Design the shaft that carries the driven track wheel of a washing robot. Positions run along the axis from the belt's middle, positive outward.

- -111: end of the gear motor's shaft; stay clear of it.
- Up to -84: coupling, bore 14, with a keyway for a 5 × 5 × 22 key.
- -80 to -68: inner bearing, 20 × 42 × 12. Its outer ring can slide 1 mm.
- -66 to -60: fixed bore of 30 in the motor's neck, which the shaft passes through.
- -35 to +35: wheel, bore 22, with a keyway for a 6 × 6 × 50 key. It must slide off outward.
- +35 to +67: loose sleeve, bore 20.2.
- +67 to +79: outer bearing, 20 × 42 × 12, fixed in its hub. Hub and bearing must come off by hand.
- From +79: washer 5 thick, then an M12 nut 14.4 high.

Peak torque is 40 N m, and the belt then pulls sideways at 0 with at least 700 N. Everything gets wet. Yearly need: 120.

Torque settles the steel. At the coupling only 14 mm is available, and the keyway leaves a core of 11: 16 × 40,000 / (π × 11³) = 153 MPa in shear. Stainless 304 would yield at about 124, so I turn the shaft from stainless 420.

The diameters step down both ways from a 27 mm collar between -68 and -35. One face of it stops the inner bearing, the other the wheel. In the neck's bore of 30 it has 1.5 mm of room all round. The inner journal is 20.01 for a press fit, with a circlip groove at -80 to keep the ring against the collar. The outer journal is 19.99, so hub and bearing slide off by hand.

The wheel seat ends at +34 and the outer journal at +78.5, each short of its neighbour's face. The nut therefore clamps wheel, sleeve and inner ring, not a step of the shaft. The M12 thread runs to +102, past the nut, with a relief groove at its root. The inner end stops at -108, 3 mm off the motor's shaft.

The part in build123d (millimetres):

```python
"""Drive shaft."""

import math
from build123d import *

TRACK_MID = 400  # from the robot's middle to the belt's
PLATE_T = 10
PLATE_GAP = 108
INNER_FACE = TRACK_MID - PLATE_GAP / 2 - PLATE_T
OUTER_FACE = TRACK_MID + PLATE_GAP / 2 + PLATE_T
WHEEL_W = 70
BEARING = (20, 42, 12, 27)
SHAFT_D, SEAT_D, BEARING_W, _ = BEARING
COLLAR_D, WHEEL_SEAT, STUB_D, SHAFT_THREAD, SHAFT_END = 27, 22, 14, 12, 102
WHEEL_KEY = (6, 50, 3.5)
COUPLING_KEY = (5, 22, 3)
SEAT_Z = 3
SHAFT_GROOVE = (19, 1.3)
END_FLOAT = 1  # the hub's bearing locates each drive shaft; the inner one's outer ring can slide so far in its seat
COUPLING_SEAT = 24
LEAD_IN = 0.5
JOURNAL = SHAFT_D + 0.01  # k6
OUTER_JOURNAL = SHAFT_D - 0.01  # h6: the nut clamps the outer bearing's inner ring, which comes off by hand


def facing(origin, z_dir, x_dir=(1, 0, 0)):
    return Plane(origin=origin, x_dir=x_dir, z_dir=z_dir).location


def stepped(z, *steps, bore=False):
    """(r, z) along a turned face from z upward through steps of (diameter, to z), with a lead-in on each outer corner."""
    way, line = (1 if bore else -1), []
    for k, (d, to) in enumerate(steps):
        r = d / 2
        free = [n < 0 or n == len(steps) or (steps[n][0] - d) * way >= 2 * LEAD_IN for n in (k - 1, k + 1)]
        line += [(r + way * LEAD_IN, z), (r, z + LEAD_IN)] if free[0] else [(r, z)]
        line += [(r, to - LEAD_IN), (r + way * LEAD_IN, to)] if free[1] else [(r, to)]
        z = to
    return [p for k, p in enumerate(line) if k == 0 or math.dist(p, line[k - 1]) > 1e-6]


def half_section(outside, inside=None):
    inside = inside or [(0, outside[0][1]), (0, outside[-1][1])]
    with BuildSketch(Plane.XZ) as section:
        Polygon(*outside, *inside[::-1], align=None)
    return section.sketch


def ring_section(d_in, d_out, z, width):
    return half_section([(d_out / 2, z), (d_out / 2, z + width)], [(d_in / 2, z), (d_in / 2, z + width)])


def key_place(shaft_d, key, z):
    """Floor of a keyway on the +x side of a shaft along z."""
    return facing((shaft_d / 2 - key[2], 0, z), (1, 0, 0), (0, 0, 1))


def keyway(shaft_d, key, z):
    with BuildPart() as slot:
        with BuildSketch(Plane(key_place(shaft_d, key, z))):
            SlotOverall(key[1], key[0])
        extrude(amount=key[0])
    return slot.part


OUTER_BEARING = OUTER_FACE + SEAT_Z - TRACK_MID  # places along the shafts, from the belt's middle
NECK_BEARING = INNER_FACE - SEAT_Z - END_FLOAT - BEARING_W - TRACK_MID
COUPLING_END = NECK_BEARING - 4
THREAD_FROM = OUTER_BEARING + BEARING_W - LEAD_IN
THREAD_RELIEF = (9.4, 3.5)
DRIVE_SHAFT_PROFILE = stepped(COUPLING_END - COUPLING_SEAT, (STUB_D - 0.02, COUPLING_END), (JOURNAL, NECK_BEARING + BEARING_W), (COLLAR_D, -WHEEL_W / 2),
                              (WHEEL_SEAT - 0.02, WHEEL_W / 2 - 1), (OUTER_JOURNAL, THREAD_FROM), (SHAFT_THREAD, SHAFT_END))  # the wheel slides on
COUPLING_KEY_Z = COUPLING_END - COUPLING_SEAT / 2


def wheel_shaft(profile, thread_from):
    with BuildPart() as shaft:
        revolve(half_section(profile), Axis.Z)
        revolve(ring_section(THREAD_RELIEF[0], SHAFT_THREAD + 1, thread_from, THREAD_RELIEF[1]), Axis.Z, mode=Mode.SUBTRACT)
    return shaft.part


with BuildPart() as shaft:
    add(wheel_shaft(DRIVE_SHAFT_PROFILE, THREAD_FROM))
    revolve(ring_section(SHAFT_GROOVE[0], SHAFT_D + 1, NECK_BEARING - SHAFT_GROOVE[1], SHAFT_GROOVE[1]), Axis.Z, mode=Mode.SUBTRACT)
    add(keyway(WHEEL_SEAT, WHEEL_KEY, 0), mode=Mode.SUBTRACT)
    add(keyway(STUB_D, COUPLING_KEY, COUPLING_KEY_Z), mode=Mode.SUBTRACT)

result = shaft.part
```
